Design the front half of a reception robot's head, a shell that visitors look at from half a metre. All positions are from the head's centre.

- The rear half meets it on the middle plane as a ball of 123 mm radius, 3 mm thick. From 87 mm down it runs straight in to a neck of 52 mm outer radius, which reaches from 120 to 128.5 mm down.
- Visor: part of the same ball, 161 × 109 mm with 27 mm corners, in the middle of the face; 1 mm gap all round.
- Camera window: flat, 66 × 20 mm with bowed ends, 78 mm up, its face 106.5 mm forward.
- Neck: a 97.7 mm hub from 118 to 128 mm down. M3 threads 124 mm down, 16 degrees forward of each side.
- The fixed shoulder lies 133 mm down and can rise 2.2 mm.

A 100 N push on the face pulls each of these two screws with 110 N. 100 a year, no steel moulds.

At 100 a year, a 3 mm ABS shell vacuum formed on a simple mould gives the smooth face; openings are routed and screw holes drilled.

The flat window cannot lie in the ball, whose surface 78 mm up is only 95 mm forward. A camera housing therefore grows out of the forehead, 80 × 30 mm at its front and 26 and 17 mm larger 66 mm further back. That taper lets the shell leave the mould. The window's opening has 0.15 mm all round, the visor's is 163 × 111 mm.

The neck is 98 mm inside, 0.15 mm a side over the hub. It ends 128.5 mm down, clear of the shoulder. Below each 3.4 mm hole 2.8 mm of wall remains: 110 N / (2 × 2.8 × 3) = 6.5 MPa in shear, low for ABS.

The part in CadQuery (millimetres):

```python
"""Head front."""

import math
import cadquery as cq

BOND = 0.15  # glue line round the camera window
SEAM = 0.16  # where one trimmed rim lies on another
HEAD_R, HEAD_Z, HEAD_WALL = 123, 1136, 3
NECK_R, NECK_Z, NECK_H = 52, 1007.5, 8.5
NECK_SCREW_Z, NECK_SCREW_FRONT = 1012, 16
NECK_SCREW_ANGLES = (-NECK_SCREW_FRONT, 180 + NECK_SCREW_FRONT)
VISOR_W, VISOR_H, VISOR_R = 163, 111, 28
POD_Z, POD_Y, POD_W, POD_H, POD_L = 78, -106.5, 80, 30, 66
POD_FLARE, POD_EDGE, POD_BLEND = (26, 17), 4.5, 1.8
WINDOW_W = 66
WINDOW_H = 20
WINDOW_BOW = 3
WINDOW_CORNER = 3.2  # left by the router
MASK_Y = -67


def polar(r, angle):
    return r * math.cos(math.radians(angle)), r * math.sin(math.radians(angle))


def head_body(inset):
    """The front half of the ball with the cone that leads it into the neck."""
    r, neck, foot, knee = HEAD_R - inset, NECK_R - inset, NECK_Z - HEAD_Z - 8 * inset, NECK_Z + NECK_H - HEAD_Z + inset * 0.4
    touch = math.degrees(math.atan2(knee, neck) + math.acos(r / math.hypot(neck, knee)))
    touch = max(touch, -45)
    return (
        cq.Workplane("XZ")
        .polyline([(0, r), (0, foot), (neck, foot), (neck, knee), polar(r, touch)])
        .threePointArc((r, 0), (0, r))
        .close()
        .revolve(180, (0, 0), (0, -1))
    )


def visor_cutter():
    return (
        cq.Workplane("XZ", origin=(0, MASK_Y, 0))
        .rect(VISOR_W, VISOR_H)
        .extrude(HEAD_R)
        .edges("|Y")
        .fillet(VISOR_R)
    )


def window_cutter(grow=0.0):
    x, y = WINDOW_W / 2 + grow, WINDOW_H / 2 + grow
    return (
        cq.Workplane("XZ", origin=(0, MASK_Y, POD_Z))
        .moveTo(WINDOW_BOW - x, -y)
        .lineTo(x - WINDOW_BOW, -y)
        .threePointArc((x, 0), (x - WINDOW_BOW, y))
        .lineTo(WINDOW_BOW - x, y)
        .threePointArc((-x, 0), (WINDOW_BOW - x, -y))
        .close()
        .extrude(HEAD_R)
        .edges("|Y")
        .fillet(WINDOW_CORNER + grow)
    )


def pod(inset):
    """The camera's housing on the forehead."""
    sections = []
    for back in (inset, POD_L):
        w, h = (size + flare * back / POD_L - 2 * inset for size, flare in zip((POD_W, POD_H), POD_FLARE))
        section = cq.Sketch().rect(w, h).vertices().fillet(7 + 3 * back / POD_L - inset)
        sections.append(section.moved(cq.Location(cq.Vector(0, 0, -POD_Y - back))))
    return (
        cq.Workplane("XZ", origin=(0, 0, POD_Z))
        .placeSketch(*sections)
        .loft()
        .faces("<Y")
        .edges()
        .fillet(POD_EDGE - inset)
    )


def head_half(inset):
    half = head_body(inset).union(pod(inset))
    if not inset:
        # the line where the pod meets the ball
        half = (
            half.faces("%SPHERE")
            .edges()
            .filter(lambda e: e.Center().z > 0 and e.Center().y < -1)
            .fillet(POD_BLEND)
        )
    return half


def head_shell():
    return (
        head_half(0)
        .cut(head_half(HEAD_WALL))
        .cut(cq.Workplane("XY").box(3 * HEAD_R, SEAM, 3 * HEAD_R))
    )


part = head_shell().cut(visor_cutter()).cut(window_cutter(BOND))
for angle in NECK_SCREW_ANGLES:
    x, y = polar(NECK_R, angle)
    place = cq.Plane(origin=(x, y, NECK_SCREW_Z - HEAD_Z), xDir=(0, 0, 1), normal=(x, y, 0))
    part = part.cut(cq.Workplane(place).circle(3.4 / 2).extrude(-5))

result = part
```
